A battery module is clamped against an aluminium plate, and its bare copper bars face that plate. We need a barrier between the two.

The bars carry up to 25 V, reach out to 38 mm from the axis and lie 1 mm below the face of a cell holder 90 mm across. Datum is the module's axis, seen from the battery side, with the two M4 clamping studs at 0 and 180°, 18.4 mm out. An 8 mm steel rod runs along the axis. Two 3.6 mm power leads at 120 and -60° and a 1.6 mm signal lead at 30° pass through, all 12.2 mm from the axis, into grommets with a 5 mm bore. The plate has large windows out to 44 mm radius, so the barrier must span them. It must not feed a fire. 200 a year.

A flat sheet is enough, since the holder's face already keeps the bars 1 mm away and the studs clamp everything. I use flame-retardant polypropylene, 0.8 mm thick. It insulates and stays stiff enough to span the windows.

At 88 mm across it reaches nearly 6 mm past the bars all round, so no bar looks past its edge at the metal.

The holes are no larger than they need be: 9 mm for the rod, 4.5 mm for the studs, and 5 mm for the three leads, the same as the bore of the grommets. The studs and leads also keep the sheet from turning.

It is laser cut, so 200 a year need no die.

The model, in OpenSCAD:

```openscad
// Deck liner.

$fn = 96;

CLEAR_4 = 4.5;  // ISO 273 clearance hole
DECK_GROMMET = [7, 5, 6.35];
WIRE_R = 12.2;
DRAW_ROD = [8, 210, 296];  // thread, length, top
TAB_ANGLE = 120;
INSULATOR_D = 88;
INSULATOR_T = 0.8;
STUD_R = 18.4;
MONITOR_LANE = 30;

MODULE_WAYS = [TAB_ANGLE, MONITOR_LANE, -TAB_ANGLE / 2];  // where a module's plus lead, monitor lead and minus lead leave it

function polar(radius, angle) = [radius * cos(angle), radius * sin(angle)];

// A sheet that covers the bars of a brick, with the holes of the studs and others as [centre, diameter].
module insulator(holes) {
    studs = [for (side = [1, -1]) [[side * STUD_R, 0], CLEAR_4]];
    linear_extrude(INSULATOR_T)
        difference() {
            circle(d = INSULATOR_D, $fn = 288);
            for (hole = concat(holes, studs))
                translate(hole[0])
                    circle(d = hole[1]);
        }
}

insulator(concat(
    [[[0, 0], DRAW_ROD[0] + 1]],
    [for (turn = MODULE_WAYS) [polar(WIRE_R, turn), DECK_GROMMET[1]]]
));
```
